Design the conductor that joins the supply's neutral to the house's neutral in a meter box, up to 125 A, and carries the earth terminal. 20,000 a year.

Datum: the M4 bonding screw that ties it to the case from the front; y is up, mm. Behind it is a seat 9 wide, from y 13 down to -57, raised 4.5 off the box's back.

On its front sit two wire terminals, 16 square, at y 28 and -102, each held from behind by an M5 screw. Each has two 3.2 holes, 2 deep, at (4.8, 4.8) and (-4.8, -4.8) from its centre. The earth terminal takes an M4 screw at y -73.5 and has such a hole at -87.

A shelf's notch, 18 wide, surrounds the strap at y -21.5 to -23. The side wall is 15.5 to the left. Wire screws are tightened to 5.6 N·m, about axes parallel to the bonding screw.

All current between the two wire terminals passes the 4.5 mm holes for the bonding and earth-terminal screws, so the section there decides. Copper 17 x 3 mm leaves 12.5 x 3 = 37.5 mm² beside a hole, or 3.3 A/mm² at 125 A.

The 5.6 N·m on a wire screw tries to turn its terminal. Two half-sheared pegs, 3 mm across and 1.2 mm high, stand 6.8 mm from the terminal's centre and take about 410 N each. They are formed in the same die as the strap. A fifth peg holds the earth terminal.

The same torque tries to swing the strap about its one bonding screw. The notch stops it with 0.5 mm of play each side, at about 5,600 / 22 = 250 N.

The strap is 147 mm long, so it backs both end terminals fully. It is a flat progressive-die part, tinned because aluminium terminals may sit on it.

CAD program (OpenSCAD, mm):

```openscad
// Neutral strap.

$fn = 96;

CLEAR_4 = 4.5;
CLEAR_5 = 5.5;
CORNER = 1.5;
NEUTRAL_W = 17;
NEUTRAL_T = 3;
NEUTRAL_LUG_YS = [28, -102];
PEG_D = 3;
PEG_H = 1.2;
PEG_OFF = 4.8;
GROUND_Y = -78;
GROUND_PITCH = 9;
// the earth terminal's screw and peg, from the terminal's middle
GROUND_FIXING = GROUND_PITCH / 2;
GROUND_PEG = -GROUND_PITCH;
PEGS = concat(
    [for (s = [1, -1], y = NEUTRAL_LUG_YS) [s * PEG_OFF, y + s * PEG_OFF]],
    [[0, GROUND_Y + GROUND_PEG]]
);

top = NEUTRAL_LUG_YS[0];
end = NEUTRAL_LUG_YS[1];
eps = 0.01;

module rounded_rectangle(w, h, r) {
    offset(r = r)
        square([w - 2 * r, h - 2 * r], center = true);
}

module hole(y, d) {
    translate([0, y, -eps])
        cylinder(d = d, h = NEUTRAL_T + 2 * eps);
}

module strap() {
    difference() {
        union() {
            translate([0, (top + end) / 2, 0])
                linear_extrude(NEUTRAL_T)
                    rounded_rectangle(NEUTRAL_W, top - end + NEUTRAL_W, CORNER);
            for (p = PEGS)
                translate(p)
                    cylinder(d = PEG_D, h = NEUTRAL_T + PEG_H);
        }
        for (y = [0, GROUND_Y + GROUND_FIXING])
            hole(y, CLEAR_4);
        for (y = NEUTRAL_LUG_YS)
            hole(y, CLEAR_5);
        for (p = PEGS)
            translate([p[0], p[1], -eps])
                cylinder(d = PEG_D, h = PEG_H + eps);
    }
}

strap();
```
